- Where a servo's lead leaves its housing, this part protects the wires from the edges and stops them sliding.
- Datum: centre of the lead in the housing's end face; inward is negative.
- Lead: three wires of 1.4 mm side by side, soldered to a board inside.
- Opening: a notch 6 wide and 3.2 high through a metal wall 2.2 mm thick. It is open at the bottom until a plastic cover closes it. The cover's wall is flush with the end face but only 1.35 mm thick, and its inner edge has a 0.4 mm bevel.
- Outside, it may stand out no more than 1.4 mm, because the car's mount is close.
- Sees dust, grease, vibration and tugs on the lead.
- The wires are threaded through before soldering. 3,000 a year.

Grease and vibration point to nitrile rubber, moulded in one piece with a loose blade that forms the wires' way.

The grip comes from closing the housing. The neck is 3.5 mm high in a 3.2 mm notch, so the cover squeezes it by 0.3 mm onto the wires, along about the outer 1 mm of its length, where the cover's wall meets it. Their passage is a slot of 4.2 × 1.4 mm, the lead's own size, so the squeeze has no slack to take up first.

Flanges on both sides of the wall hold the bush against a tug in either direction. The outer one is 8 × 5.2 × 1.2 mm, covers the notch's edges by 1 mm all round and has its rim rounded. The inner one is 1 mm thick and reaches past the neck only above and below; at 6 mm it is as wide as the neck. Against an outward tug its upper edge alone bears, on the metal: the lower edge stands 0.95 mm behind the cover's thinner wall. The neck is 2.3 mm long, 0.1 mm more than the wall, so the flanges don't bind as the bush slides up into the notch.

The model, in CadQuery:

```python
"""Lead bush. Its origin is the middle of the lead, in the case's end face."""

import cadquery as cq

WALL = 1.35
END_FLOAT = 0.1
LIP_PLAY = 0.1
LIP_T = 0.75
WIRE_D = 1.4
NOTCH_W, NOTCH_H = 6, 3.2
BUSH_FLANGE, BUSH_OUTER_T, BUSH_INNER_T, BUSH_R = 1, 1.2, 1, 0.5
BUSH_SQUEEZE = 0.3  # the bottom case presses the bush this far onto the wires
BUSH_NECK_L = WALL + LIP_PLAY + LIP_T + END_FLOAT

outer = (
    cq.Workplane("YZ")
    .rect(NOTCH_W + 2 * BUSH_FLANGE, NOTCH_H + 2 * BUSH_FLANGE)
    .extrude(BUSH_OUTER_T)
    .edges("|X")
    .fillet(2 * BUSH_R)
    .faces(">X")
    .edges()
    .fillet(BUSH_R)
)
neck = cq.Workplane("YZ").rect(NOTCH_W, NOTCH_H + BUSH_SQUEEZE).extrude(-BUSH_NECK_L)
inner = (
    cq.Workplane("YZ")
    .workplane(offset=-BUSH_NECK_L)
    .rect(NOTCH_W, NOTCH_H + 2 * BUSH_FLANGE)
    .extrude(-BUSH_INNER_T)
    .edges("|X")
    .fillet(BUSH_R)
)
wires = (
    cq.Workplane("YZ")
    .slot2D(3 * WIRE_D, WIRE_D)
    .extrude(BUSH_NECK_L + BUSH_INNER_T, both=True)
)

result = outer.union(neck).union(inner).cut(wires)
```
